One side panel of a robot truck's power unit, 12 a year. It also carries a door.

Datum: floor, and the middle of the steel cross plate behind the panel, y to the rear. The cross plate's edge is upright to 950 mm, then leans in by 22° to the roof at 1182. It has M6 threads at heights 200, 480, 740 and 915. The front cover ends at y = -100.6; the door starts at y = 154.5. The door weighs 4.5 kg, is 490 mm wide and opens 120°. Its hinges take M5 screws at y = 138, heights 315, 345, 810 and 840.

We must be able to see the battery, which lies behind y = 12. A hatch from y = -80 to 123, heights 95 to 775, will cover that opening. An emergency stop for a 22.3 mm hole goes on the slope at y = 71.5, 165 mm from the bend, measured up the slope. Leave the lowest 60 mm free.

One sheet, 1.9 mm thick and folded once by 22° at 950 mm, follows the cross plate and needs no seam at the shoulder. It is 251.6 mm long, with a 0.5 mm gap to the front cover and 3 mm to the door.

The battery opening is 80 x 350 mm, from 400 mm up to 750, and the hatch laps it by 18 mm or more. It shows the battery's upper half. Started at 120 mm, it would show the battery's full height, but leave the lower hinge on a strip only 46 mm wide. With the door open, its weight presses on that hinge with 4.5 x 9.81 x 0.25/0.495 = 22 N, about 75 MPa at such a strip's end. Someone leaning on the door multiplies that: 8.5 kg on its outer edge would bring the strip to 355 MPa, the yield of S355. 20 kg put 216 N on the lower hinge, which would make about 730 MPa and leave the strip bent. So the opening starts above the lower hinge. The hinge stands on full sheet, and the same 20 kg make 216 x 143/(225 x 1.9²/6) = 228 MPa. Soft sheet can yield below that, so I take S355. It isn't stiffer, but it springs back from a higher load, here up to about 32 kg on the door's edge.

The panel is laser-cut with all its holes, folded on the brake and powder coated. Four 6.6 mm holes fix it to the cross plate; the lower three also lie under the hatch.

CAD program (FreeCAD, mm):

```python
"""Left front panel. Here y counts from the truck's slewing axis, so the cross plate's middle lies at y = 548.5; x = 0 is the truck's middle, and z = 0 the floor."""

import math
import FreeCAD as App
import Part
from FreeCAD import Vector

T2 = 1.9
T19 = 19.05
CLEAR = {3: 3.4, 4: 4.5, 5: 5.5, 6: 6.6, 8: 9, 10: 11, 12: 13.5, 16: 17.5}  # ISO 273 medium
HALF_WIDTH, SILL, SHOULDER, ROOF_Z, LEAN = 440, 60, 950, 1182, 22
INSIDE = HALF_WIDTH - T2
ROOF_HALF = INSIDE - (ROOF_Z - SHOULDER) * math.tan(math.radians(LEAN))
COWL_Y = 446
SEAM_Y = 700
SEAM = 3
COVER_BEND = 2
HATCH_Y, HATCH_Z = (468, 672), (95, 775)
HINGE_Z = (330, 825)
HINGE_LEAF = 15
HINGE_HOLES = 30
STOP_Y = 620
SHOULDER_UP = 165
BULK_Y = 539
BULK_MID = BULK_Y + T19 / 2
FRONT_SCREW_Z = (200, 480, 740, 915)


def polar(radius, angle, centre=(0, 0)):
    return centre[0] + radius * math.cos(math.radians(angle)), centre[1] + radius * math.sin(math.radians(angle))


REAR = Vector(0, 1, 0)


def block(x0, x1, y0, y1, z0, z1):
    return Part.makeBox(x1 - x0, y1 - y0, z1 - z0, Vector(x0, y0, z0))


def bores(diameter, depth, way, points):
    return [Part.makeCylinder(diameter / 2, depth, point, way) for point in points]


def shoulder(side, y):
    """A place on the outside of a sloping shoulder: x along the truck, z outward."""
    way = Vector(side * math.cos(math.radians(LEAN)), 0, math.sin(math.radians(LEAN)))
    x, z = polar(SHOULDER_UP, 90 + LEAN, (INSIDE, SHOULDER))
    return App.Placement(Vector(side * x, y, z) + way * T2, App.Rotation(REAR, way.cross(REAR), way, "ZXY"))


def side_skin(side, bottom, y0, length):
    def at(x, z):
        return Vector(side * x, y0, z)

    bend = (INSIDE - COVER_BEND, SHOULDER - COVER_BEND * math.tan(math.radians(LEAN / 2)))
    top = (ROOF_HALF + 0.5, ROOF_Z - 0.5 / math.tan(math.radians(LEAN)))
    inner = [at(*polar(COVER_BEND, angle, bend)) for angle in (0, LEAN / 2, LEAN)]
    outer = [at(*polar(COVER_BEND + T2, angle, bend)) for angle in (LEAN, LEAN / 2, 0)]
    top_inner, top_outer = at(*top), at(*polar(T2, LEAN, top))
    low_inner, low_outer = at(INSIDE, bottom), at(HALF_WIDTH, bottom)
    section = Part.Wire([
        Part.LineSegment(low_inner, inner[0]).toShape(),
        Part.Arc(*inner).toShape(),
        Part.LineSegment(inner[2], top_inner).toShape(),
        Part.LineSegment(top_inner, top_outer).toShape(),
        Part.LineSegment(top_outer, outer[0]).toShape(),
        Part.Arc(*outer).toShape(),
        Part.LineSegment(outer[2], low_outer).toShape(),
        Part.LineSegment(low_outer, low_inner).toShape(),
    ])
    return Part.Face(section).extrude(REAR * length)


def hinge_holes(leaf):
    """Leaf -1 lies on the front panel, leaf 1 on the door."""
    return [(SEAM_Y + SEAM / 2 + leaf * HINGE_LEAF, z + end * HINGE_HOLES / 2) for z in HINGE_Z for end in (-1, 1)]


side = -1

panel = side_skin(side, SILL + 5, COWL_Y + T2 + 0.5, SEAM_Y - COWL_Y - T2 - 0.5)

# shows the battery's upper half, and leaves the lower hinge on full sheet
window = block(-HALF_WIDTH - 1, -INSIDE + 1, BULK_Y + 35, HATCH_Y[1] - 18, HINGE_Z[0] + 70, HATCH_Z[1] - 25)

out = Vector(side, 0, 0)
start = side * (INSIDE - 1)
holes = bores(CLEAR[6], T2 + 2, out, [Vector(start, BULK_MID, z) for z in FRONT_SCREW_Z])
holes += bores(CLEAR[5], T2 + 2, out, [Vector(start, y, z) for y, z in hinge_holes(-1)])

stop = Part.makeCylinder(22.3 / 2, T2 + 2, Vector(0, 0, -T2 - 1))  # IEC 60947-5-1 D22
stop.Placement = shoulder(side, STOP_Y)

result = panel.cut([window, *holes, stop])
Part.show(result)
```
